One part on a cutting machine's carriage has two jobs: it trips the limit switches and, if they fail, meets the end buffers.

- It is fixed to the rear face of the carriage's upright aluminium plate, 10 mm thick, which has two 5.5 mm clearance holes for M5 x 20 screws from the front, 7 mm to each side of the carriage's middle and level with the buffers' axis.
- Both buffers are 20 mm rubber cylinders whose axis runs along the travel, 47.5 mm behind the plate.
- At each end of travel, the buffer's face stands 15 mm from the carriage's middle.
- The switches are inductive, with a range of 5 mm on any metal. Their faces look down from 11 mm above the buffers' axis, also 47.5 mm behind the plate.
- A stalled motor presses the part on a buffer with 570 N.
- Metal dust collects on everything. 300 a year.

The part is a bar that sticks out from the plate and takes its load sideways: 570 x 47.5 = 27 N m at the root. A solid steel bar, 30 wide and 16 high, sees about 11 MPa there. It is sawn from bright flat bar, tapped in a jig and blackened.

The 30 mm width follows from the buffers, 15 mm to each side of the carriage's middle. The length of 58 mm reaches 0.5 mm past the buffers' rear edge, so they meet a full width of steel.

With its height centred on the buffers' axis, the bar's top passes 3 mm below the switches. That is inside their 5 mm range and leaves room for dust.

Two M5 threads, 14 mm apart, enter the end face. At stall the more loaded screw pulls with about 1.1 kN, which 10 mm of thread in steel holds easily.

CAD program (FreeCAD, mm):

```python
"""Striker. It passes under the X limit switches and meets the buffers.

X runs along the travel from the carriage's middle, y backward and z up.
The plate's rear face is at y = 95.5, and the buffers' axis at z = -10.
"""

import FreeCAD as App
import Part
from FreeCAD import Vector
from math import radians, tan

BACK = Vector(0, 1, 0)
PITCH = {3: 0.5, 4: 0.7, 5: 0.8, 6: 1, 8: 1.25, 10: 1.5}
BASE_W = 100
RAIL_ROD_Z = 38
DECK = 160
ROLLER_DROP = DECK - BASE_W - RAIL_ROD_Z
PLATE_T = 10
GLIDE_T = 1
BEAM_SOLE = PLATE_T + GLIDE_T
BEAM_ROD_Y = 117.5
BEAM_BUFFER_DROP = 21
STRIKER_W, STRIKER_H, STRIKER_L, STRIKER_Z, STRIKER_SCREW_XS = 30, 16, 58, BEAM_SOLE - BEAM_BUFFER_DROP, (-7, 7)
CARRIAGE_BACK = BEAM_ROD_Y - ROLLER_DROP
STRIKER_HOLES = [Vector(x, CARRIAGE_BACK, STRIKER_Z) for x in STRIKER_SCREW_XS]


def drill_point(d):
    return d / 2 / tan(radians(59))


def drill(shape, mouths, way, d, depth):
    """Cuts blind threads. A blind thread is drilled three pitches deeper."""
    core, core_depth = d - PITCH[d], depth + 3 * PITCH[d]
    for p in mouths:
        shape = shape.cut(Part.makeCylinder(d / 2, depth, p, way))
        shape = shape.cut(Part.makeCylinder(core / 2, core_depth, p, way))
        shape = shape.cut(Part.makeCone(core / 2, 0, drill_point(core), p + way * core_depth, way))
    return shape


striker = Part.makeBox(
    STRIKER_W, STRIKER_L, STRIKER_H,
    Vector(-STRIKER_W / 2, CARRIAGE_BACK, STRIKER_Z - STRIKER_H / 2),
)
striker = drill(striker, STRIKER_HOLES, BACK, 5, 12)

result = striker
Part.show(result)
```
